Under the camera in a handheld gimbal runs a 22 mm cross tube. This plate sits on the tube's clamps and carries four posts, which hold the camera's own plate above it.

Datum: the middle of the four posts, over the tube's axis, x along the tube. The posts are 5 mm across with M3 threads, at x = ±28 and y = ±14.5. Three clamps sit at x = -18, -5 and +8, with bosses at y = ±14.5. The bosses end 16 mm above the tube's axis, and each has a 4.4 mm collar up to 1.3 mm high.

The load is 3 kg with its centre 88 mm above the tube's axis. The camera may point straight up or down, so that weight can act along the plate as well as onto it. Volume is 600 a year.

The hard case is the lens pointing up or down. Then 29.4 N acts about 70 mm from the plate's middle plane, 2.1 N m, and the two rows of posts take it as 71 N each. One post of each row stands 20 mm beyond the last clamp. It bends the rail there with 36 N x 20 mm = 0.72 N m.

The rail is 10 mm wide, and 5.3 mm beside the clamp's hole. In 3 mm sheet that gives 90 MPa. In 2 mm it would be about 200 MPa, too near the 240 MPa at which 6061-T6 yields. So this plate is 3 mm.

Posts and clamp screws share the same two lines, which keeps the rails straight. The plate is 64 x 39 mm, and a 54 x 19 mm window removes the middle, where no screw stands. It is laser-cut and anodised, with 4.7 mm holes for collars and 3.4 mm for posts.

The model, in build123d:

```python
"""Tray plate. The posts stand in line with the clamps' screws, either side of the tube.
The middle of the four posts is at x = -5 here, and z = 0 is the plate's underside, 16 mm above the tube's axis."""

from math import cos, radians, sin
from build123d import *

HEAVY = 3
EDGE = 4  # screw centre to a plate's edge
ARM_D = 25
BAR_D = 22
M3_CLEAR = 3.4
CLAMPS = {"Arm": (ARM_D, 31), "Bar": (BAR_D, 29)}
COLLAR_HOLE = 4.7
SIDE, BAR_SIDE = (pitch / 2 + EDGE for _, pitch in CLAMPS.values())  # half width of a plate over each kind
ACROSS = -90
TRAY_X, TRAY_PITCH = -10, 13
DECK_X = -5  # the middle of the four posts
TRAY_POST_X = (-28, 28)
TRAY_POST_Y = CLAMPS["Bar"][1] / 2
TRAY_POSTS = [(x, s * TRAY_POST_Y) for x in TRAY_POST_X for s in (-1, 1)]
TRAY_FEET = [(DECK_X + x, y) for x, y in TRAY_POSTS]


def clamp_screws(clamps):
    """Screw centres of clamps given as (kind, x, y, turn): for each, the one on its -x side and then the one on its +x side."""
    return [
        (x + side * CLAMPS[kind][1] / 2 * cos(radians(turn)), y + side * CLAMPS[kind][1] / 2 * sin(radians(turn)))
        for kind, x, y, turn in clamps
        for side in (-1, 1)
    ]


TRAY = [("Bar", TRAY_X + k * TRAY_PITCH, 0, ACROSS) for k in (-1, 0, 1)]

left, right = TRAY_POST_X
with BuildPart() as part:
    with BuildSketch():
        with Locations((DECK_X, 0)):
            RectangleRounded(right - left + 2 * EDGE, 2 * SIDE, EDGE)
            RectangleRounded(right - left - 2, 19, 5, mode=Mode.SUBTRACT)
    extrude(amount=HEAVY)
    with Locations(*clamp_screws(TRAY)):
        Hole(COLLAR_HOLE / 2)
    with Locations(*TRAY_FEET):
        Hole(M3_CLEAR / 2)

result = part.part
```
